Inside a door handle, this piece carries the lever's pivot and drives the locking bar behind the door. Datum: the door's outer face at the handle's middle, y up, z outward; positions are for the locked state.

The pivot is a 4 mm pin at y 87.5, z 13, between lever walls 26.4 mm apart. A spring coil, 15.8 mm long, sits on it in the middle. The piece slides 29 mm down on a floor at z 3.5 that has a slot 8.4 mm wide. The bar's front lies at z -5.6 and is held by M4 screws at y 62 and 82. Plastic bushes with an 8.2 mm bore must fit there behind the door.

Normal force is 280 N along y. A hard pull on the lever puts 800 N on the pivot, and the slot's end then stops the piece with 750 N. Greased; 3,000 a year.

A plate with two ears in front and two posts behind is a natural zinc die casting, with only the pivot hole and the M4 threads cut afterwards.

The plate is 25.6 mm wide and 3 mm thick and slides 0.1 mm above the floor. The ears, 4 mm thick at the root, stand 16.8 mm apart, so the spring coil fits between them and the lever's walls pass outside. Each ear runs down into a rib along the plate. At the pivot hole an ear has (8.6 - 4.2) × 3.8 = 17 mm² left, so 400 N gives 24 MPa.

The posts are 8 mm in diameter and reach the bar at z -5.6. They do three jobs: they guide the piece in the slot, carry the bushes, and stop the stroke. Around its M4 hole a post keeps about 37 mm², so the 750 N stop load shears it at 20 MPa. Two posts also keep the piece from turning.

The part in CadQuery (millimetres):

```python
"""Slider. Carries the lever's pivot. Its two posts reach through the leaf to the bar; a bush on each slides behind the leaf and holds it down."""

import cadquery as cq

SHEET = 1.5
DRAFT = 1
ROOT_R = 0.6
PLAY = 0.2
COLLAR_T = 1
SEAT = SHEET + COLLAR_T
BUSH_T = 2.8
BAR_DEPTH = SEAT + BUSH_T + 0.3
HANDLE_L = 280
FLOOR_Z = 3.5
PIVOT = (87.5, 13)
PIN_D = 4
EYE_R = 4.3
SLIDER_W, SLIDE_T, POST_D, POSTS = 25.6, 3, 8, (62, 82)
SLIDE_Z = FLOOR_Z + PLAY / 2

low, high = POSTS[0] - POST_D / 2, PIVOT[0] + EYE_R

ears = (
    cq.Workplane("XY", origin=(0, 0, SLIDE_Z + SLIDE_T))
    .rarray(SLIDER_W - 4.8, 1, 2, 1)
    .rect(4, HANDLE_L)
    .extrude(PIVOT[1], taper=DRAFT)
)
# each ear runs out in a rib
outline = (
    cq.Workplane("YZ")
    .polyline([(low - 0.5, 0), (high + 0.5, 0), (high, PIVOT[1]), (POSTS[1], PIVOT[1]), (low, PIVOT[1] - 3)])
    .close()
    .extrude(SLIDER_W, both=True)
    .union(cq.Workplane("YZ").center(*PIVOT).circle(EYE_R).extrude(SLIDER_W, both=True))
)
plate = (
    cq.Workplane("XY", origin=(0, (POSTS[0] + PIVOT[0]) / 2, SLIDE_Z))
    .sketch()
    .rect(SLIDER_W, PIVOT[0] - POSTS[0] + 11)
    .vertices()
    .fillet(1)
    .finalize()
    .extrude(SLIDE_T, taper=DRAFT)
)
posts = (
    cq.Workplane("YX")
    .workplane(offset=-SLIDE_Z)
    .pushPoints([(y, 0) for y in POSTS])
    .circle(POST_D / 2)
    .extrude(SLIDE_Z + BAR_DEPTH, taper=DRAFT)
)
slider = ears.intersect(outline).union(plate).union(posts)

# The inside corners at which the ears rise and the posts hang from the plate
ear_roots = slider.edges("|Y").filter(
    lambda edge: abs(edge.Center().z - SLIDE_Z - SLIDE_T) < 0.01 and abs(edge.Center().x) < SLIDER_W / 2 - 0.2
)
post_roots = slider.edges(cq.selectors.BoxSelector((-1, low, SLIDE_Z - 0.01), (1, high, SLIDE_Z + 0.01)))
slider = slider.newObject(ear_roots.vals() + post_roots.vals()).fillet(ROOT_R / 2)

screw_holes = (
    cq.Workplane("XY")
    .pushPoints([(0, y) for y in POSTS])
    .circle(4 / 2)  # M4
    .extrude(SLIDER_W, both=True)
)
pin_hole = cq.Workplane("YZ").center(*PIVOT).circle((PIN_D + PLAY) / 2).extrude(SLIDER_W, both=True)

result = slider.cut(screw_holes).cut(pin_hole)
```
